A small robot's controller and connector board should lift off together when four nuts are undone. Design the card that carries them; we build one a year.

The datum is the front edge of the deck below, on its centre line (x, y in mm). The deck is 100 x 160.
- From the deck, M3 screws rise at (±40, 56) and (±16, 151). Nuts on them hold the card 2.4 mm above the deck.
- Screw heads 1.8 high lie on the deck at (±40, 150).
- The controller stands on M2 screws at (-4, 64), (-28.5, 106.5), (4, 124) and (20, 115.5).
- The connector board stands on M2 screws at (-27.3, 138.8) and (13.3, 138.8). Both sets have heads 1.3 high under the card.
- A swinging head needs the space ahead of y 36.

Somebody will lean a hand on it: 50 N.

A flat plate is enough, because the nuts set the height and spacers lift the boards. I cut a standard 100 x 160 phenolic circuit-board blank to 110 mm long. That covers y 46 to 156, so every screw has at least 5 mm to the card's edge and the head swings freely in front.

At 1.6 mm thick it bears the hand. With 50 N midway between the screw rows, 95 mm apart, the moment is 50 × 95 / 4 = 1,190 N·mm. Over the 100 mm width that is 28 MPa, and the laminate takes about 100.

The 2.4 mm gap below clears the deck's screw heads by 0.6 mm and leaves 1.1 mm under the card's own M2 heads. That holds with no hand on the card. With a modulus of about 7,000 MPa, 50 N in the middle would bend it by 50 × 95³ / (48 × 7,000 × 34.1) = 3.7 mm if it were free, so the M2 heads near the middle come to rest on the deck, which then shares the load. Holes are 3.2 mm for the M3 screws and 2.2 mm for the M2. The only routed edge is the straight cut at the rear.

CAD program (CadQuery, mm):

```python
"""Carrier card.

The origin is the middle of the card's front edge, on its underside; that edge lies at y 46 from the deck's front edge.
"""

import cadquery as cq

LAMINATE = 1.6
DECK_W = 100
M3_HOLE, M2_HOLE = 3.2, 2.2
CARD_Y, CARD_L = 46, 110
CARD_FRONT_BOLT = (40, 56)
CARD_REAR_BOLT = (16, 151)
GRID = 2.54
LINK_GRID = (19, 7)
LINK_AT = (-7, 138.8)
LINK_POST_COLUMNS = (1, 17)
CONTROLLER_Y = 60
CONTROLLER_POSTS = ((-4, 4), (-28.5, 46.5), (4, 64), (20, 55.5))  # from the middle of the controller's front edge
SIDES = (1, -1)


def grid(size, column, row):
    """A hole of a stripboard, from the board's middle."""
    return ((column - (size[0] - 1) / 2) * GRID, (row - (size[1] - 1) / 2) * GRID)


CARD_BOLTS = [(s * x, y) for x, y in (CARD_FRONT_BOLT, CARD_REAR_BOLT) for s in SIDES]
LINK_HOLES = [(grid(LINK_GRID, column, 0)[0], 0) for column in LINK_POST_COLUMNS]
CARD_POSTS = [*((x, CONTROLLER_Y + y) for x, y in CONTROLLER_POSTS), *((LINK_AT[0] + x, LINK_AT[1]) for x, _ in LINK_HOLES)]
CARD_M3, CARD_M2 = ([(x, y - CARD_Y) for x, y in holes] for holes in (CARD_BOLTS, CARD_POSTS))

card = (
    cq.Workplane("XY")
    .box(DECK_W, CARD_L, LAMINATE, centered=(True, False, False))
    .faces(">Z")
    .workplane(origin=(0, 0, LAMINATE))
    .pushPoints(CARD_M3)
    .hole(M3_HOLE)
    .faces(">Z")
    .workplane(origin=(0, 0, LAMINATE))
    .pushPoints(CARD_M2)
    .hole(M2_HOLE)
)

result = card
```
